This piece closes the top of a tubular column and holds the upright spindle on which a lifting arm turns. The datum is the column's axis at its upper rim.

- Column top: 165 outside, with a turned register of 153 bore, 6 deep. A track for rollers is turned in the same setting, and the spindle must run true to it.
- Spindle: a stub of 54.95 diameter, 28 long, under a 65 collar. The collar's face sits 15 above the rim.
- Transport lock: a pin of 10 diameter drops 8 deep into the top face, 70 from the axis toward the back.
- Load: 825 N m of bending from the spindle, and 1.3 kN downward.
- Wash water must not get into the column.

Both neighbours are joined for good. Quantity: 300 a year.

The spindle must be concentric with the roller track, so the cap takes its centre from the register and not from the weld. I turn it from S235 bar, cutting spigot and bore in one holding. The spigot is 152.95 across and 5 long, so it seats before it reaches the register's floor.

The cap is 20 thick: 15 above the rim and the 5 of spigot. The stub passes right through its 55 bore and stands 8 below, which leaves room for a weld underneath as well. The collar, sitting on the turned top face, squares the spindle.

The lock's hole is 10.5 across and 10 deep. It is blind, so water that collects in it stays out of the column. It is drilled in a jig after welding, when the cap's heading is fixed.

CAD program (CadQuery, mm):

```python
"""Column cap. Its top on z = 0; +X points to the back of the trolley."""

import cadquery as cq

LEAD = 1  # lead-in chamfer of bores and shaft ends
PIN_PLAY = 0.05  # comes off each pin
DRILL_POINT = 0.3  # of its diameter
COLUMN_D = 165
CAP_T, CAP_SPIGOT_D, CAP_SPIGOT_L = 20, 153, 5  # the spigot centres the spindle on the track
SPINDLE_STUB = 55
LOCK_STROKE = 10
LOCK_HOLE_D = 10.5
SHOULDER_LOCK_R = 70


def half_section(outline):
    """(radius, z) points, to be revolved about Z."""
    return cq.Workplane("XZ").polyline(outline).close()


CAP_SPIGOT_R, CAP_BORE_R = (CAP_SPIGOT_D - PIN_PLAY) / 2, SPINDLE_STUB / 2
CAP_OUTLINE = [(CAP_BORE_R, -CAP_T), (CAP_SPIGOT_R - LEAD, -CAP_T), (CAP_SPIGOT_R, LEAD - CAP_T), (CAP_SPIGOT_R, CAP_SPIGOT_L - CAP_T), (COLUMN_D / 2, CAP_SPIGOT_L - CAP_T),
               (COLUMN_D / 2, -LEAD), (COLUMN_D / 2 - LEAD, 0), (CAP_BORE_R + LEAD, 0), (CAP_BORE_R, -LEAD)]
LOCK_HOLE_OUTLINE = [(0, 0), (LOCK_HOLE_D / 2, 0), (LOCK_HOLE_D / 2, -LOCK_STROKE), (0, -LOCK_STROKE - DRILL_POINT * LOCK_HOLE_D)]

lock_hole = half_section(LOCK_HOLE_OUTLINE).revolve(360, (0, 0, 0), (0, 1, 0)).translate((SHOULDER_LOCK_R, 0, 0))

result = half_section(CAP_OUTLINE).revolve(360, (0, 0, 0), (0, 1, 0)).cut(lock_hole)
```
